Motors travel and wait in store with a bare ground shaft end, and this part protects it until the fitter pulls it off by hand. The shaft is 24.01 mm across and 50 mm long, measured from a shoulder level with the flange face. Its key is 8 mm wide, runs from 5 to 45 mm out from that shoulder, and stands up to 15 mm from the shaft's axis. Round the shoulder, the flange is recessed by 3 mm or more, out to 89 mm diameter. The cap has to stay on through knocks and vibration without marking the ground surface. Each of the 3,000 motors a year gets one.

Low-density polyethylene is soft enough to grip without scratching, and the cap is injection moulded in one shot with walls of 1.4 to 2.1 mm.

Gripping the whole 50 mm would make it hard to pull off and to eject. Only a 2.5 mm band near the shaft's end is straight, at 23.4 mm, which is 0.61 mm tight. That stretches it by 2.6 % at most, since the ridge for the key crosses the band and opens a little too. A band 0.09 mm tight would be too slack to keep the cap on: over 24 mm, polyethylene grows about 0.0045 mm more than steel for each degree, so 20 degrees of warming use up the whole 0.09 mm, and the scatter of moulding can do the same. Of 0.61 mm, 40 degrees and that scatter together still leave 0.34 mm. Within 1 mm of the band the bore steps out to 24.2 mm, clear of the shaft; a plain taper from the band to the mouth would grip another 17 mm and make the cap harder to pull off. From the step the bore widens to 25.1 mm at the mouth, and that is also its draft.

A hollow ridge along one side makes room for the key, with 1.7 mm above it at the mouth and 0.9 mm at its far end. The cap is 58 mm long, so 6.4 mm of air lies between the shaft's end and the closed end, which takes a knock first. A 40 mm flange at the mouth gives fingers a hold.

The model, in build123d:

```python
"""Shaft cap. z = 0 is the mouth. It grips the shaft's end, and widens from there for draft."""

from build123d import *

END_D = 24
END_L = 50
CAP_L, CAP_WALL = 58, 1.6
CAP_FLANGE_D, CAP_END_R = 40, 5
CAP_GRIP = 2.5  # the straight part of its bore
BULGE_H, BULGE_W, BULGE_L = 18.3, 14, 54


def outline(points, plane=Plane.XY):
    """A sketch through (x, y) or (x, y, corner radius)."""
    with BuildSketch(plane) as sketch:
        with BuildLine():
            Polyline(*[p[:2] for p in points], close=True)
        make_face()
        for p in points:
            if len(p) > 2:
                fillet(sketch.vertices().sort_by_distance(p[:2])[0], p[2])
    return sketch.sketch


def half_section(points):
    """A sketch through (radius, z), to be revolved about z."""
    return outline(points, Plane.XZ)


def cap_bulge(inset, z):
    """The ridge over the key, from z to its bevelled end."""
    with BuildPart() as bulge:
        with BuildSketch(Plane.XY.offset(z)):
            with Locations((BULGE_H - inset - 6, 0)):
                RectangleRounded(12, BULGE_W - 2 * inset, 4 - inset)
        extrude(amount=inset - BULGE_L - z, taper=1)
        chamfer(bulge.edges().group_by(Axis.Z)[0], 2.4 - 0.75 * inset)
    return bulge.part


# the band is 0.6 tight, so that it still grips when warm; a step behind it clears the shaft
grip, free, mouth, grip_z = END_D / 2 - 0.3, END_D / 2 + 0.1, END_D / 2 + 0.55, 1 - END_L
with BuildPart() as cap:
    revolve(half_section([(0, -CAP_L), (grip + CAP_WALL, -CAP_L, CAP_END_R), (mouth + CAP_WALL + 0.5, -CAP_WALL, 2.5),
                          (CAP_FLANGE_D / 2 - 0.1, -CAP_WALL), (CAP_FLANGE_D / 2, 0), (0, 0)]), Axis.Z)
    add(cap_bulge(0, -CAP_WALL / 2))
    revolve(half_section([(0, CAP_WALL - CAP_L), (grip - 0.3, CAP_WALL - CAP_L, CAP_END_R - CAP_WALL), (grip, grip_z), (grip, grip_z + CAP_GRIP), (free, grip_z + CAP_GRIP + 1), (mouth, 0), (0, 0)]), Axis.Z, mode=Mode.SUBTRACT)
    add(cap_bulge(CAP_WALL, 0), mode=Mode.SUBTRACT)

result = cap.part
```
